Design one side of a split yoke that turns with a pan servo and carries a tilting camera.

- Datum: x = y = 0 on the vertical pan axis; the fixed base's top is z = -7.4 mm. The yoke parts at y = 0; this half is on +y.
- Pan servo: body x -16.9 to 5.9, 11.8 to 12.2 mm wide about y = 0; tabs x -21.65 to 10.65, z 1.3 to 3.8.
- Opposite half: 3.7 mm sockets, bottoms at y = -1.9, at x = -20.5 and 9.5, z = 6.55. Screws 2 x 10 come through them, heads seated at y = -4.5.
- Tilt axis: along y at x = -28.5, z = 26. Its horn has a 7 mm hub and a 1.5 mm thick arm, 14 mm to the centre of its 4 mm tip, with a 1.9 mm hole at 12 mm. Outer face at y = 19.
- The tilt servo's collar ends at y = 13.2.
- The camera's cradle reaches across in front of the arm, its flat back 6.4 mm from the tilt axis, and swings from 72° down to 78° up.
- A 2.5 mm cable tie must hold leads to the outside.
- Load: 0.18 N·m about tilt. Indoors, 500 yearly.

Everything this half grips or receives can be reached along y, so it is moulded in nylon with a straight draw and 1° of draft, 0.6° on the tab slot and the yoke screws' pilot holes. The window, the ribs' sides, the spigots and the horn's rim, seat and holes have no draft; all are less than 4 mm deep, short enough for nylon to release.

The pocket's floor is 6.1 mm from the middle, but the joint face stops at 0.25 mm. With the opposite half doing the same, the screws squeeze even an 11.8 mm servo. Spigots of 3.4 mm enter the sockets. Their 1.65 mm pilot holes run blind to y = 8.3, past the screw tips at 5.5.

The arm is 2.3 mm thick. Its inner face at y = 14.7 clears the tilt servo's collar by 1.5 mm. The arm's tip, 4.8 mm in radius at y = 0, is down to 4.5 mm there by its draft and clears the cradle by 1.9 mm. The horn lies in a 1.5 mm deep seat with 0.15 mm of play and a 0.8 mm rim. Stall puts 0.18 / 0.012 = 15 N on its screw if the seat gives no help. A boss reaching in to y = 13.6 gives a 5 mm tapping screw 3.5 mm of nylon.

A window through the arm leaves a sloping strut about 5.6 mm wide, which the cable tie goes round.

The part in build123d (millimetres):

```python
"""Horn yoke half."""

import math
from build123d import *

LEAD_IN = 0.3  # chamfer on the tab slot's mouth and the spigots
DRAFT, FIT_DRAFT = 1, 0.6  # on moulded faces, and on those that fit
SERVO_L, SERVO_W = 22.8, 12.2
SERVO_AXIS = 5.9  # from the end where the lead leaves
SERVO_MID = SERVO_AXIS - SERVO_L / 2
SERVO_UP = 6.8
TAB_SPAN, TAB_T = 32.3, 2.5
COLLAR_H = 4
COLLAR_TOP = SERVO_UP + COLLAR_H
SPLINE_H = 3.4
SPLINE_TIP = COLLAR_TOP + SPLINE_H
HORN_HUB_D = 7
HORN_T = 1.5
HORN_WELL_H = 1.4
HORN_WEB = 1
HORN_FACE = SPLINE_TIP + HORN_WEB + HORN_WELL_H  # along the servo's axis
HORN_TIP_D = 4
ARM_HORN_L = 14
ARM_HORN_SCREW = 12
SMALL_PILOT_D = 1.4
FLOOR_T, SERVO_PLAY, TAB_PLAY = 1.3, 0.25, 0.1
JOINT_Y = 0.25  # each half stops this short of the middle, so that the screws squeeze any servo from 11.8 to 12.2 wide
YOKE_L, YOKE_CORNER_R = 36.4, 1.5
YOKE_FRONT, YOKE_REAR = SERVO_MID - YOKE_L / 2, SERVO_MID + YOKE_L / 2
BAND_Y, BAND_H, BAND_WALL = 10, 7.4, 2
SHELF_Y, SHELF_Z = 14, 10
ARM_IN, ARM_OUT = 14.7, 17
ARM_FOOT_Z, ARM_GUSSET = 11, 2
TILT_X, TILT_Z, ARM_TIP_R = -28.5, 26, 4.8
ARM_KNEE, ARM_KNEE_R = (-12, 29.8), 5
ARM_HEEL_Z, ARM_THROAT_R = 10.8, 1.5
WINDOW = ((-18.3, 13), (0.6, 13), (-12.2, 22.3), (-18.3, 22.3))
WINDOW_R, BLEND_R, EDGE_R = 1.1, 0.7, 0.35
RIB_PITCH, RIB_T, RIB_H = 14.4, 1.3, 3
YOKE_SCREW_PITCH, YOKE_SCREW_Z = 30, 6.55
YOKE_PILOT_D = 1.65
YOKE_PILOT_H = 8.3
SPIGOT_D = 3.4
SPIGOT_H = 1.2
HORN_RIM, HORN_PLAY = 0.8, 0.15
HORN_BOSS_D, HORN_BOSS_Y = 4, 13.6
TILT_TAB_Y = 2.4
HORN_Y = TILT_TAB_Y + HORN_FACE
ON_BASE = (Align.CENTER, Align.CENTER, Align.MIN)


def across(y):
    """The side-view plane at y: sketch x and z on it; it extrudes toward -y."""
    return Plane.XZ.offset(-y)


def facing(x):
    """The front-view plane at x: sketch y and z on it; it extrudes toward +x."""
    return Plane.YZ.offset(x)


def teardrop(root_d, tip_d, length):
    """Two circles, length apart along x, and the tangents between them."""
    lean = math.asin((root_d - tip_d) / 2 / length)
    s, c = math.sin(lean), math.cos(lean)
    root, tip = (root_d / 2 * s, root_d / 2 * c), (length + tip_d / 2 * s, tip_d / 2 * c)
    with BuildSketch() as outline:
        with BuildLine():
            Line(root, tip)
            ThreePointArc(tip, (length + tip_d / 2, 0), (tip[0], -tip[1]))
            Line((tip[0], -tip[1]), (root[0], -root[1]))
            ThreePointArc((root[0], -root[1]), (-root_d / 2, 0), root)
        make_face()
    return outline.sketch


def tangent_point(point, centre, radius, side):
    """Where a line from point touches the circle; side 1 or -1 picks which of the two."""
    dx, dy = point[0] - centre[0], point[1] - centre[1]
    angle = math.atan2(dy, dx) + side * math.acos(radius / math.hypot(dx, dy))
    return centre[0] + radius * math.cos(angle), centre[1] + radius * math.sin(angle)


def corner(sketch, point):
    return sketch.vertices().sort_by_distance((*point, 0))[0]


YOKE_SCREWS = [(SERVO_MID + k * YOKE_SCREW_PITCH / 2, YOKE_SCREW_Z) for k in (-1, 1)]
SERVO_POCKET_Y = SERVO_W / 2


def yoke_inside():
    """The inner line of a yoke half, from the joint face up the arm, as (distance from the middle, z)."""
    foot = ARM_IN - ARM_GUSSET
    top = SHELF_Z + foot * math.tan(math.radians(DRAFT))
    return [(JOINT_Y, SHELF_Z), (foot, top), (ARM_IN, top + ARM_GUSSET), (ARM_IN, 2 * TILT_Z)]


def yoke_pockets(side):
    """What a half gives to the pan servo: its window, the slot for its tabs, and the coring of the band."""
    with BuildPart() as pockets:
        with BuildSketch(Plane.XZ):
            with Locations((SERVO_MID, SHELF_Z / 2)):
                Rectangle(SERVO_L + 2 * SERVO_PLAY + 0.2, SHELF_Z + 3)
        extrude(amount=SERVO_POCKET_Y, dir=(0, side, 0), taper=DRAFT)
        with BuildSketch(Plane.XZ):
            with Locations((SERVO_MID, FLOOR_T + TAB_T / 2)):
                Rectangle(TAB_SPAN + 2 * SERVO_PLAY + 0.2, TAB_T + 2 * TAB_PLAY + 0.1)
        extrude(amount=SERVO_POCKET_Y, dir=(0, side, 0), taper=FIT_DRAFT)
        with BuildSketch(across(side * JOINT_Y)):  # lead-in for the tabs
            with Locations((SERVO_MID, FLOOR_T + TAB_T / 2)):
                Rectangle(TAB_SPAN + 2 * (SERVO_PLAY + LEAD_IN) + 0.2, TAB_T + 2 * (TAB_PLAY + LEAD_IN) + 0.1)
        extrude(amount=2 * LEAD_IN, dir=(0, side, 0), taper=45)
        with BuildSketch(across(side * SERVO_POCKET_Y)):
            with Locations((SERVO_MID, SHELF_Z / 2 - 0.3)):
                RectangleRounded(SERVO_L - 1, SHELF_Z - 2 * BAND_WALL, 1)
        extrude(amount=BAND_Y - BAND_WALL - SERVO_POCKET_Y, dir=(0, side, 0), taper=DRAFT)
    return pockets.part


def yoke_half(side):
    """Band, shelf and arm, on the -y or the +y side."""
    pivot, throat = (TILT_X, TILT_Z), (YOKE_FRONT, TILT_Z - ARM_TIP_R)
    crown = tangent_point(ARM_KNEE, pivot, ARM_TIP_R, 1)
    rise = (SHELF_Y - BAND_Y) * math.tan(math.radians(DRAFT))
    section = [(JOINT_Y, -1), (BAND_Y, -1), (BAND_Y, BAND_H), (SHELF_Y, BAND_H + rise), (ARM_OUT, ARM_FOOT_Z), (ARM_OUT + 1, ARM_FOOT_Z + 1), (ARM_OUT + 1, 2 * TILT_Z), *reversed(yoke_inside())]
    pockets = yoke_pockets(side)
    with BuildPart() as half:
        with BuildSketch(Plane.XZ) as outline:
            with BuildLine():
                Polyline((TILT_X, TILT_Z - ARM_TIP_R), throat, (YOKE_FRONT, 0), (YOKE_REAR, 0), (YOKE_REAR, ARM_HEEL_Z), ARM_KNEE, crown)
                ThreePointArc(crown, (TILT_X - ARM_TIP_R, TILT_Z), (TILT_X, TILT_Z - ARM_TIP_R))
            make_face()
            fillet([corner(outline, (x, 0)) for x in (YOKE_FRONT, YOKE_REAR)], YOKE_CORNER_R)
            fillet(corner(outline, ARM_KNEE), ARM_KNEE_R)
            fillet(corner(outline, throat), ARM_THROAT_R)
        extrude(amount=ARM_OUT, dir=(0, side, 0), taper=DRAFT)
        fillet(half.faces().sort_by(Axis.Y)[-1 if side > 0 else 0].edges(), EDGE_R)
        with BuildSketch(Plane.YZ) as profile:
            Polygon(*[(side * y, z) for y, z in section][::side], align=None)
            fillet([corner(profile, (side * y, z)) for y, z in (section[2], *yoke_inside()[1:3])], BLEND_R)
        extrude(amount=2 * YOKE_L, both=True, mode=Mode.INTERSECT)
        with BuildSketch(Plane.XZ) as window:
            Polygon(*WINDOW, align=None)
            fillet(window.vertices(), WINDOW_R)
        extrude(amount=ARM_OUT + 1, both=True, mode=Mode.SUBTRACT)
        fillet(half.faces().sort_by(Axis.Y)[-1 if side > 0 else 0].inner_wires()[0].edges(), EDGE_R)
        with BuildSketch(*[facing(SERVO_MID + k * RIB_PITCH / 2) for k in (-1, 1)]):  # ribs under the shelf
            Polygon(*[(side * BAND_Y, BAND_H - RIB_H), (side * (BAND_Y + RIB_H + 0.5), BAND_H + 0.5), (side * BAND_Y, BAND_H + 0.5)][::side], align=None)
        extrude(amount=RIB_T / 2, both=True)
        add(pockets, mode=Mode.SUBTRACT)
    return half.part


half = yoke_half(1)
seat = teardrop(HORN_HUB_D + 2 * HORN_PLAY, HORN_TIP_D + 2 * HORN_PLAY, ARM_HORN_L)
rim = teardrop(HORN_HUB_D + 2 * (HORN_PLAY + HORN_RIM), HORN_TIP_D + 2 * (HORN_PLAY + HORN_RIM), ARM_HORN_L)
with BuildPart() as yoke:
    add(half)
    with BuildSketch(across(HORN_Y)), Locations((TILT_X, TILT_Z)):  # rim round the arm horn
        add(rim)
    extrude(amount=HORN_Y - ARM_OUT + EDGE_R)
    with BuildSketch(across(HORN_Y)), Locations((TILT_X, TILT_Z)):
        add(seat)
    extrude(amount=HORN_T, mode=Mode.SUBTRACT)
    with BuildSketch(across(ARM_IN)), Locations((TILT_X + ARM_HORN_SCREW, TILT_Z)):  # boss for the horn's screw
        Circle(HORN_BOSS_D / 2)
    extrude(amount=ARM_IN - HORN_BOSS_Y, taper=DRAFT)
    with Locations(Plane.XZ), Locations((TILT_X, TILT_Z)):
        Hole(HORN_HUB_D / 2 + HORN_PLAY)
        with Locations((ARM_HORN_SCREW, 0)):
            Hole(SMALL_PILOT_D / 2)
    with Locations(across(JOINT_Y)), Locations(*YOKE_SCREWS):  # spigots that locate the other half
        Cylinder(SPIGOT_D / 2, SPIGOT_H + JOINT_Y, align=ON_BASE)
    chamfer(yoke.edges().group_by(Axis.Y)[0], LEAD_IN)
    with BuildSketch(across(-SPIGOT_H)), Locations(*YOKE_SCREWS):
        Circle(YOKE_PILOT_D / 2)
    extrude(amount=-YOKE_PILOT_H - SPIGOT_H, taper=FIT_DRAFT, mode=Mode.SUBTRACT)

result = yoke.part
```
